Closing the mouth of a silicone gripper head, this part carries the head on a hollow stem and lets air through. Heights are from the head's mouth. The head has a lip of 19 mm bore down to -4 mm, then a neck of 22 mm bore; it snaps on by hand, seals by stretch, and is pushed off with 21 N at +50 kPa. The stem has a 4 mm plain shank down to -0.5 mm, then an M4 thread to -7.5 mm, and an O-ring 4 x 1 must seal on the shank. A 6.8 mm collar and a spring 8 mm across both bear at +2.5 mm; the collar's 5.5 mm nose reaches 0.8 mm lower, above the O-ring. Room ends at -18 mm, and the mass limit is 20 g. Yearly need: 3,000.

At 4.9 cm³ this piece weighs 13 g in aluminium; brass would weigh 42 g. Every feature is round about one axis, so it is turned from bar in two chuckings, then anodised.

The groove is 20 mm by 4 mm, which stretches the lip by 1 mm and fills its height. Below it a 23 mm land leaves a 1.5 mm shoulder to hold the lip. The spigot then tapers at 18° to an 18.5 mm nose, small enough to enter the lip, which climbs the slope without rolling in.

The 3 mm flange has a seat 0.5 mm deep and 8.4 mm wide for spring and collar. Under it the gland is 5.6 mm in bore, so a 1 mm cord on a 4 mm shank is squeezed to 0.8 mm. Its mouth opens to 6.2 mm, wider than the ring, to lead it in. A 14 mm pocket, 4 mm deep, takes metal out of the nose and leaves 6.5 mm of M4 thread.

The part in FreeCAD (millimetres):

```python
"""Plug. Origin in the top face. Everything under the flange lies inside the head."""

import math
import FreeCAD as App
import Part
from FreeCAD import Vector

NECK_D = 28
WALL = 3  # the head's wall, which keeps it from buckling under vacuum
LIP_D = 19  # the lip holds the head on against the air, even on an oily seat; a worn head is peeled off from one side
LIP_HEIGHT = 4  # keeps the lip from rolling over its shoulder
PLUG_D = 26.5
PLUG_FLANGE = 3
PLUG_EDGE_R = 0.5
SPIGOT_LENGTH = 12
SPIGOT_STRETCH = 1  # lip and neck seal by this stretch, and pressure seats the lip on its shoulder
SPIGOT_LAND = 1
SPIGOT_TAPER = 18  # degrees; the nose enters the lip, which climbs it without rolling in
POCKET_D = 14
POCKET_DEPTH = 4
SEAT_D = 8.4  # takes the spring's end coil and the stop collar
SEAT_DEPTH = 0.5
GLAND_D = 5.6  # radial gland for an O-ring 4 x 1
GLAND_DEPTH = 2.7  # from the top face
GLAND_MOUTH_D = 6.2  # wider than the ring
GLAND_LEAD = 0.8
SHANK_HOLE_D = 4.1  # passes the stem's plain shank
SHANK_HOLE_DEPTH = 4.5
FOOT_THREAD = 4
EDGE = 0.2
LEAD_IN = 0.3
NECK_BORE = NECK_D - 2 * WALL
SPIGOT_D = NECK_BORE + SPIGOT_STRETCH
GROOVE_D = LIP_D + SPIGOT_STRETCH
SPIGOT_LEAD = SPIGOT_LENGTH - LIP_HEIGHT - SPIGOT_LAND
SPIGOT_NOSE_D = SPIGOT_D - 2 * SPIGOT_LEAD * math.tan(math.radians(SPIGOT_TAPER))
PLUG_LENGTH = PLUG_FLANGE + SPIGOT_LENGTH

groove_z, pocket_z = -PLUG_FLANGE - LIP_HEIGHT, POCKET_DEPTH - PLUG_LENGTH

# Half section as (radius, z), from the top face down the bore and back up the outside
points = [
    (PLUG_D / 2 - PLUG_EDGE_R, 0),
    (SEAT_D / 2, 0), (SEAT_D / 2, -SEAT_DEPTH),
    (GLAND_MOUTH_D / 2, -SEAT_DEPTH), (GLAND_D / 2, -SEAT_DEPTH - GLAND_LEAD), (GLAND_D / 2, -GLAND_DEPTH),
    (SHANK_HOLE_D / 2, -GLAND_DEPTH), (SHANK_HOLE_D / 2, -SHANK_HOLE_DEPTH),
    (FOOT_THREAD / 2, -SHANK_HOLE_DEPTH), (FOOT_THREAD / 2, pocket_z),
    (POCKET_D / 2, pocket_z), (POCKET_D / 2, EDGE - PLUG_LENGTH), (POCKET_D / 2 + EDGE, -PLUG_LENGTH),
    (SPIGOT_NOSE_D / 2, -PLUG_LENGTH), (SPIGOT_D / 2, SPIGOT_LEAD - PLUG_LENGTH),
    (SPIGOT_D / 2, groove_z - LEAD_IN), (SPIGOT_D / 2 - LEAD_IN, groove_z),
    (GROOVE_D / 2, groove_z), (GROOVE_D / 2, -PLUG_FLANGE),
    (PLUG_D / 2 - EDGE, -PLUG_FLANGE), (PLUG_D / 2, EDGE - PLUG_FLANGE),
    (PLUG_D / 2, -PLUG_EDGE_R),
]
outline = Part.makePolygon([Vector(r, 0, z) for r, z in points])
inset = PLUG_EDGE_R * (1 - math.sqrt(0.5))
rounding = Part.Arc(
    Vector(PLUG_D / 2, 0, -PLUG_EDGE_R),
    Vector(PLUG_D / 2 - inset, 0, -inset),
    Vector(PLUG_D / 2 - PLUG_EDGE_R, 0, 0),
).toShape()
section = Part.Face(Part.Wire(outline.Edges + [rounding]))
plug = section.revolve(Vector(0, 0, 0), Vector(0, 0, 1), 360)

result = plug
Part.show(result)
```
